Needed: 160 plain bearings a year for the wheel arms of a self-driving forklift on building sites. Two of them carry each arm on its shaft.

- Shaft: 40 mm, hardened, fixed.
- Seat: a steel boss 97 mm long with a 46 mm bore, one bearing in each end. The end face at the arm is 59 mm across.
- A 6 mm grease hole enters the boss 33 mm from one end and must stay open.
- Radial load: up to 16.2 kN on the outer bearing of a pair.
- Side load: 2.2 kN along the shaft, against a flat steel face at either end of the boss. The faces stand 103.4 mm apart, and the arm needs a little end play.
- Motion: slow swings of 10 degrees each way, in wet grit, greased by hand.

Slow swinging under high load, with grease and some grit, suits phosphor bronze on a hardened shaft. The bush is turned from cored bar in one chucking, so bore, outside and flange run true.

Length comes from two limits. The grease hole's edge lies 30 mm from the boss end, so the sleeve stops at 25 mm. The pressure is then 16,200 / (40 × 25) = 16 MPa, which greased bronze bears at this speed.

The outside is 46.08 mm for a press fit. The bore is made 40.16 mm, because pressing in takes about half of that play.

A flange 3 mm thick takes the side load. At 56 mm across it stays inside the boss's 59 mm face, and it carries 2.2 kN at about 2 MPa. Two flanges and the boss make 103 mm, which leaves 0.4 mm of end play. The sleeve's end is chamfered to enter the bore.

CAD program (build123d, mm):

```python
"""Pivot bush."""

from build123d import *

SHAFT_D = 40
BOSS_BORE = 46
BUSH_L = 25
BUSH_FLANGE_D = 56
BUSH_FLANGE_T = 3
BUSH_PRESS = 0.08
BUSH_PLAY = 0.16


def shape(points, mode=Mode.ADD):
    """A polygon of the open sketch."""
    area = sum(a[0] * b[1] - a[1] * b[0] for a, b in zip(points, points[1:] + points[:1]))
    Polygon(*(points if area > 0 else points[::-1]), align=None, mode=mode)


def half_section(points):
    """The half section of a round piece, as radius and height."""
    with BuildSketch(Plane.XZ) as section:
        shape(points)
    return section.sketch


r, hole, flange = (BOSS_BORE + BUSH_PRESS) / 2, (SHAFT_D + BUSH_PLAY) / 2, BUSH_FLANGE_D / 2
with BuildPart() as bush:
    revolve(half_section([(hole, -BUSH_FLANGE_T), (flange, -BUSH_FLANGE_T), (flange, 0), (r, 0), (r, BUSH_L - 1), (r - 0.5, BUSH_L), (hole + 0.5, BUSH_L), (hole, BUSH_L - 0.5)]), Axis.Z)

result = bush.part
```
